Inside a child's vacuum bottle hangs the vessel that holds the drink. You have its side wall and neck; the floor is a separate pan. Heights are from the table.

The outer wall is 73 mm inside up to about z 21 and 72.1 at z 72, narrowing to 68 under a shoulder at z 145.5, then 59 in the neck. At the top it closes to a collar 52.8 inside, ending at z 170.8, where you are welded in. You enter through its open 73 mm foot. Leave a 2 mm vacuum gap below the neck and touch nothing else. The floor pan has a socket 68.2 inside, from z 19 to 21.5, for your lower end.

A gasket skirt 50.4 across dips into the mouth, which must also pass ice and a brush of 45 mm. Heat should find the poorest path out, by conduction and by radiation. The drink, half a kilogram, hangs from you; 1 bar pushes outward. Volume: 100,000 a year.

The neck is the main heat path, so the wall should be thin and of a poor conductor. I choose 304 steel at 0.4 mm: along 27 mm of neck it passes 0.015 × 66/27 = 0.037 W/K. The pressure asks little of it, since 0.1 × 34/0.4 gives 8.5 MPa of hoop stress.

The mouth is 52 mm clear, which leaves room round the gasket's skirt, and 52.8 outside to meet the collar. The body is 68.2 across at its lower end, to enter the pan's socket. Higher up it narrows with the outer wall to 64.3 below the shoulder, which keeps the gap open.

It is deep drawn neck first with anneals, and the closed end is trimmed off to open the mouth. The shape widens steadily downward to suit. The outside is copper plated below the neck to cut radiation across the vacuum. The neck is masked and stays bare steel: copper conducts some 26 times as well, so even 5 µm of it would act like another 0.13 mm of steel and add a third to the neck's 0.037 W/K.

The model, in OpenSCAD:

```openscad
// Liner.

$fn = 180;

BODY_R = 37;
SHOULDER_R = 34.5;
SHOULDER_Z = 146;
BELLY_Z = 72;
BELLY_FILLET = 3000;
// walls and least vacuum gap
SHELL_T = 0.5;
LINER_T = 0.4;
GAP = 2;
LINER_SEAM_Z = 19;
MOUTH_R = 26;
DECK_Z = 175.5;
DECK_T = 2.3;
GASKET_T = 3;
SQUEEZE = 0.6;
RIM_Z = DECK_Z - DECK_T - GASKET_T + SQUEEZE;
SOCKET_R = BODY_R - SHELL_T - GAP;
LINER_NECK_R = MOUTH_R + LINER_T;
LINER_R = SOCKET_R - LINER_T;
LINER = [
    [LINER_R, LINER_SEAM_Z],
    [LINER_R, BELLY_Z + 12, BELLY_FILLET],
    [SHOULDER_R - SHELL_T - GAP + 0.1, SHOULDER_Z - 6, 4],
    [LINER_NECK_R, SHOULDER_Z - 2.5, 3],
    [LINER_NECK_R, RIM_Z]
];
FILLET_STEPS = 24;

function point(c) = [c[0], c[1]];
function heading(a, b) = atan2(b[1] - a[1], b[0] - a[0]);
function along(angle) = [cos(angle), sin(angle)];
function normal(angle) = [-sin(angle), cos(angle)];

// Points of the fillet at corner b, on the face that lies inset into the sheet.
function fillet(a, b, c, inset) =
    let (
        start = heading(a, b),
        turn = heading(b, c) - start,
        r = sign(turn) * b[2], // negative where the centre is outside
        reach = r * tan(turn / 2),
        centre = point(b) - along(start) * reach + normal(start) * r
    )
    [for (i = [0 : FILLET_STEPS])
        centre - normal(start + turn * i / FILLET_STEPS) * (r - inset)];

// One face of the sheet, from the foot up.
function face(corners, inset) =
    let (last = len(corners) - 1)
    [
        point(corners[0]) + normal(heading(corners[0], corners[1])) * inset,
        for (i = [1 : last - 1])
            each fillet(corners[i - 1], corners[i], corners[i + 1], inset),
        point(corners[last]) + normal(heading(corners[last - 1], corners[last])) * inset
    ];

// A sheet shell about Z from the corners of its outer face, listed from the foot up.
module drawn(thickness, corners) {
    outer = face(corners, 0);
    inner = face(corners, thickness);

    // up the outer face and down the inner
    rotate_extrude()
        polygon([
            each outer,
            for (i = [len(inner) - 1 : -1 : 0]) inner[i]
        ]);
}

drawn(LINER_T, LINER);
```
